In a robot's roll joint a steel stop piece slides in a curved pocket and must be cushioned at both ends, with up to 1.9 kN along the arc. The pocket is 14 mm wide on a radius of 48 mm and 20 mm deep, with rounded ends centred 67° from its middle, and the stop piece's flat radial end stands 22° from the middle, so each cushion has the arc between. The pocket is open on one side and turns with the arm, so the cushion must not fall out or touch what passes the mouth: the fixed stop's post, 0.5 mm from it, and the reducer's housing, 2 mm from it and out to a radius of 45 mm. There is grease, and 600 are needed a year.

Rubber doesn't compress; it bulges. A block that filled the pocket would be as good as solid, so the room round it matters as much as the rubber. I mould a curved bar of NBR, 90 Shore A, 11.5 mm wide and 15 high, which lies on the floor of the 14 x 20 mm pocket. It fills 172.5 / 280 = 62% of the pocket's section, so it can shorten by 38% before the pocket is full. At full load it sees 1,900 / 172.5 ≈ 11 MPa.

With a modulus of about 20 MPa it shortens by about 34%. It then fills the pocket's width and grows to 172.5 / (0.66 x 14) ≈ 19 mm high, which stays inside the pocket. A bar 19 mm high would see only 8.7 MPa and shorten by some 30%, but it would grow to 19 / √0.7 ≈ 22.7 mm, stand 2.7 mm out of the mouth and rub on the reducer's housing. The modulus of such rubber varies, so a first sample has to be pressed to 1.9 kN in a pocket.

Its length is the 45° of arc, about 38 mm, to the middle of its far end. There it has a round head of 14.3 mm, 0.15 mm tight on each side, which holds it in the pocket. The near end is flat and is glued to the stop piece. The bar is the same from above and below, so one mould makes the cushions for both ends.

The part in OpenSCAD (millimetres):

```openscad
// Roll buffer. Its flat end is glued to the stop piece (the dog) and its head is a tight fit in the pocket; between them it has room to swell.
// The joint's axis is z, and z = 0 is at half height. The head's middle lies on +x, which is 67 degrees from the pocket's middle.

$fn = 192;

DOG_R = 48;
DOG_ANGLE = 22;
DOG_POCKET = [67, 14];     // half angle and width
ROLL_BUFFER = [11.5, 15];  // width and height, which grows to about 19 under full load

half = DOG_POCKET[0];
pocket = DOG_POCKET[1];
width = ROLL_BUFFER[0];
height = ROLL_BUFFER[1];

function polar(r, angle) = r * [cos(angle), sin(angle)];

// The part of a ring between two angles.
module sector(inner, outer, start, end) {
    steps = ceil($fn * (end - start) / 360);
    step = (end - start) / steps;
    polygon(concat(
        [for (i = [0:steps]) polar(outer, start + i * step)],
        [for (i = [0:steps]) polar(inner, end - i * step)]
    ));
}

linear_extrude(height, center = true) {
    sector(DOG_R - width / 2, DOG_R + width / 2, DOG_ANGLE - half, 0);
    translate([DOG_R, 0])
        circle(pocket / 2 + 0.15);
}
```
